On a cable-flown camera dolly, a square frame tilts both ways about a hanging column and must be stopped softly at 65°. The stop sits round a 36 mm neck, directly above a 56 mm flange, and has 19 mm of plain neck before flats begin; at 65° the frame's straight lower edge arrives 23.3 mm from the neck's axis and, with the column square to the frame's tilt axis, 13 mm above the flange. The column can at the same time lean up to 35° either way along that axis. Contact can reach about 330 N when a full payload is accelerated, and the part lives outdoors in sun and rain.

The frame can arrive from either side, so a full ring is simplest and needs no orientation. EPDM stands sun and rain, and a length cut from extruded tube needs no mould, which suits one ring per dolly.

The outside diameter sets the stop angle. The ring is 46 mm across when free and nearly 47 mm when stretched on the neck. Its surface then stands about 23.4 mm from the axis, so the frame's edge touches it just before 65°. That leaves 5.4 mm of rubber over the neck to cushion the metal.

The bore is 35 mm, 1 mm under the neck, so the ring stretches on and grips without glue or a clip. Its 74 mm length fills the round part of the neck, once that is 55 mm longer than it is now. With the column square, the edge lands 68 mm up, with 6 mm of rubber above it. At the full 35° of lean it lands 54 mm up.

The lean sets the length. On the present neck, a 19 mm ring is a soft stop only while the column leans less than about 15° along the tilt axis. Beyond that the bare flange meets the frame before the rubber does, at about 61° when the lean is the full 35°. At that lean the hinge pins under the frame's corners strike the camera head sooner still, at about 58°. So the neck's designer is asked for 55 mm more round neck, 74 mm in all. That puts the flange and the camera head under it 55 mm lower, and the column must be made 55 mm longer and balanced again. The ring is drawn for that neck and is too long for the present one. The flange and the head then stay clear of the frame, its hinge pins and its swivel arms until the rubber is crushed flat. The longer lever raises the contact force to about 380 N.

CAD program (build123d, mm):

```python
"""Cross buffer. Stops the cross at either end of its tilt."""

from build123d import *

CROSS_BUFFER_D = 46
CROSS_BUFFER_L = 74  # fills a round neck 55 longer, which keeps the flange and the head clear at full lean
BUFFER_GRIP = 1
ADAPTER_NECK = 36


def section(points, plane=Plane.XZ):
    """A closed outline; a third number chamfers that corner."""
    with BuildSketch(plane) as sketch:
        Polygon(*chamfered(points), align=None)
    return sketch.sketch


def chamfered(points):
    corners = []
    for before, point, after in zip([points[-1], *points], points, [*points[1:], points[0]]):
        here = Vector(point[:2])
        ends = [here + (Vector(other[:2]) - here).normalized() * point[2] for other in (before, after)] if point[2:] else [here]
        corners += [(end.X, end.Y) for end in ends]
    return corners


def ring(bore, outside, start, end):
    return [(bore / 2, start), (outside / 2, start), (outside / 2, end), (bore / 2, end)]


bore = ADAPTER_NECK - BUFFER_GRIP
outside = CROSS_BUFFER_D
length = CROSS_BUFFER_L
start = 0

with BuildPart() as part:
    revolve(section(ring(bore, outside, start, start + length)), Axis.Z)

result = part.part
```
